This small block sits at each front corner of a toy robot's chassis and ties together four pieces of a 10 mm building system. Take the front wheel axle as the datum.

The axle is cross-shaped, 5.0 mm over its 1.8 mm thick ribs, and turns freely in the block at up to 80 rpm. It can load it with 20 N when the track jams. Ten millimetres ahead, a parallel axle of the same section must be held fast. Ten millimetres behind, a parallel 5.28 mm friction pin passes through; it may bring a flange of 6 mm, which reaches 0.7 mm into the block. A crossbeam lies below: its top face is 5.1 mm under the axle, and its vertical hole, 5.2 mm wide and 9.8 mm deep, with a counterbore of 6.2 mm, 0.9 mm deep, at each end, is 10 mm ahead. A child must be able to push the block onto it and pull it off without tools.

On the outboard side a beam's face is 5.1 mm from the block's middle plane. We need 120,000 a year.

Three parallel holes on a 10 mm grid suggest a block of 29.8 × 9.8 × 9.8 mm, which clears the outboard beam by 0.2 mm. ABS, injection moulded and parted at mid-thickness, suits it.

The front hole is a cross that narrows to 0.08 mm under the axle's size, so it grips and keys. The other two are round, 5.2 mm at a land in the middle, with counterbores of 6.2 mm for a pin's flange. The turning axle rests on a land 2.4 mm long, at worst with a single 1.8 mm rib: 20 N / (1.8 × 2.4) = 4.6 MPa, well below ABS's strength.

The crossbeam is held by a peg moulded on the underside, which saves a loose pin. It is 5.28 mm thick, split along nearly its whole length, and ends flush with the beam's lower face, where beads on its two legs catch. The long slit lets the ABS legs close without being overstrained. The peg lies in the parting, so it needs no slide.

Slots 4 mm deep from both faces thin the solid places between the holes.

The model, in build123d:

```python
"""Axle carrier. A cross hole for the fixed axle ahead, a bearing for the front wheel axle, a pin hole, and a peg for the crossbeam.

The origin lies on the wheel axle at mid-thickness; X points rearward, Y up, and Z along the axle.
"""

import math
from build123d import *

PITCH = 10
CELL = 9.8  # section of a beam
HALF = CELL / 2
DRAFT = 0.6
HOLE, LAND = 5.2, 1.2  # a hole is drafted but for a plain land on each side of its waist
SEAT_D, SEAT_DEEP = 6.2, 0.9  # counterbore for a pin's flange or bead
PIN_D = 5.28
BARB = 0.3
FLANGE_W = 1.6
SLIT_W = 1.4
AXLE_D, AXLE_RIB = 5, 1.8
GRIP = 0.08


def discs(d, *spots):
    with BuildSketch() as sketch:
        with Locations(*(spots or [(0, 0)])):
            Circle(d / 2)
    return sketch.sketch


def pads(w, h, *spots, r=0):
    with BuildSketch() as sketch:
        with Locations(*(spots or [(0, 0)])):
            RectangleRounded(w, h, r) if r else Rectangle(w, h)
    return sketch.sketch


def cross(*spots, size=-GRIP):
    """Section of the kit's cross axle; by default the hole that grips it."""
    with BuildSketch() as sketch:
        Rectangle(2 * AXLE_D, AXLE_RIB + size)
        Rectangle(AXLE_RIB + size, 2 * AXLE_D)
        Circle((AXLE_D + size) / 2, mode=Mode.INTERSECT)
    return Sketch([Pos(*spot) * sketch.face() for spot in spots or [(0, 0)]])


def prism(sketch, start, end, draft=DRAFT):
    """Solids of a sketch between two heights; they narrow from start to end."""
    rise = Vector(0, 0, abs(end - start))
    solids = [Solid.extrude_taper(face, rise, draft) if draft else Solid.extrude(face, rise) for face in sketch.faces()]
    return [Pos(0, 0, start) * (solid if end > start else solid.mirror(Plane.XY)) for solid in solids]


def boss(sketch, start, end, draft=DRAFT):
    add(prism(sketch, start, end, draft))


def pocket(sketch, start, end, draft=DRAFT):
    add(prism(sketch, start, end, draft), mode=Mode.SUBTRACT)


def flare(size, depth):
    """A size at the mouth of a drafted hole that has the given size at that depth."""
    return size + 2 * depth * math.tan(math.radians(DRAFT))


def turned(points, plane=Plane.XY):
    """A half section (radius, height), revolved about the plane's normal."""
    return plane * Solid.revolve(Face(Wire.make_polygon([(r, 0, z) for r, z in points])), 360, Axis.Z)


def bore(mouth, waist, seat=SEAT_DEEP, d=HOLE, land=LAND):
    """Core of a hole from its mouth to its waist: a counterbore, a taper, and the land that grips."""
    depth, way = abs(mouth - waist), math.copysign(1, mouth - waist)
    counterbore = [(SEAT_D / 2, depth - seat), (SEAT_D / 2 + seat / 50, depth)] if seat else []
    half = [(0, 0), (d / 2, 0), (d / 2, land), (flare(d, depth - seat - land) / 2, depth - seat), *counterbore, (0, depth)]
    return turned([(r, waist + way * z) for r, z in half])


def bores(spots, *sizes):
    add([Pos(*spot) * bore(*sizes) for spot in spots], mode=Mode.SUBTRACT)


def pin_end(length):
    """Half section of a pin's shank, from its flange to its tip."""
    return [(PIN_D / 2, FLANGE_W / 2), (PIN_D / 2, length - 0.7), (HOLE / 2 - 0.3, length - 0.1)]


def beads(plane, length):
    """A crescent lip on each leg, with a ramp each way. With the legs closed by BARB, the two make a circle that passes the hole."""
    r = HOLE / 2
    half = [(0, length - 1.1), (r - 0.36, length - 1.1), (r, length - 0.75), (r, length - 0.65), (r - 0.4, length - 0.1), (0, length - 0.1)]
    return [plane * Pos(0, s * BARB) * turned(half) for s in (-1, 1)]


def slit(plane, length, deep):
    """The gap between a pin's legs, round at its root."""
    with BuildSketch(Plane.YZ.offset(-PITCH / 2)) as gap:
        with Locations((0, length)):
            SlotOverall(2 * deep, SLIT_W, rotation=90)
    return plane * Solid.extrude(gap.sketch.face(), (PITCH, 0, 0))


def solid_peg(origin, way):
    """A pin's half, moulded on another piece in the plane of its parting; its legs bend by 1.5 % on the way in."""
    plane = Plane(origin, x_dir=(0, 0, 1), z_dir=way)
    with BuildPart() as peg:
        add(turned([(0, -0.6), (PIN_D / 2, -0.6), *pin_end(PITCH)[1:], (0, PITCH - 0.1)], plane))
        add(beads(plane, PITCH))
        add(slit(plane, PITCH, PITCH - 0.8), mode=Mode.SUBTRACT)
    return peg.part


def cross_socket(spots, mouth, waist):
    """A cross hole that narrows from its mouth to grip the axle at its waist, with a lead-in."""
    pocket(cross(*spots, size=flare(-GRIP, abs(mouth - waist))), mouth, waist)
    pocket(discs(AXLE_D - 0.4, *spots), mouth, mouth + math.copysign(0.8, waist - mouth), 45)


with BuildPart() as part:
    boss(pads(2 * PITCH + CELL, CELL), 0, HALF)
    cross_socket([(-PITCH, 0)], HALF, 0)
    bores([(0, 0), (PITCH, 0)], HALF, 0)
    pocket(pads(1.8, 7.4, (-PITCH / 2, 0), (PITCH / 2 - 0.2, 0), r=0.6), HALF, HALF - 4)
    mirror(about=Plane.XY)
    add(solid_peg((-PITCH, -PITCH / 2, 0), (0, -1, 0)))

result = part.part
```
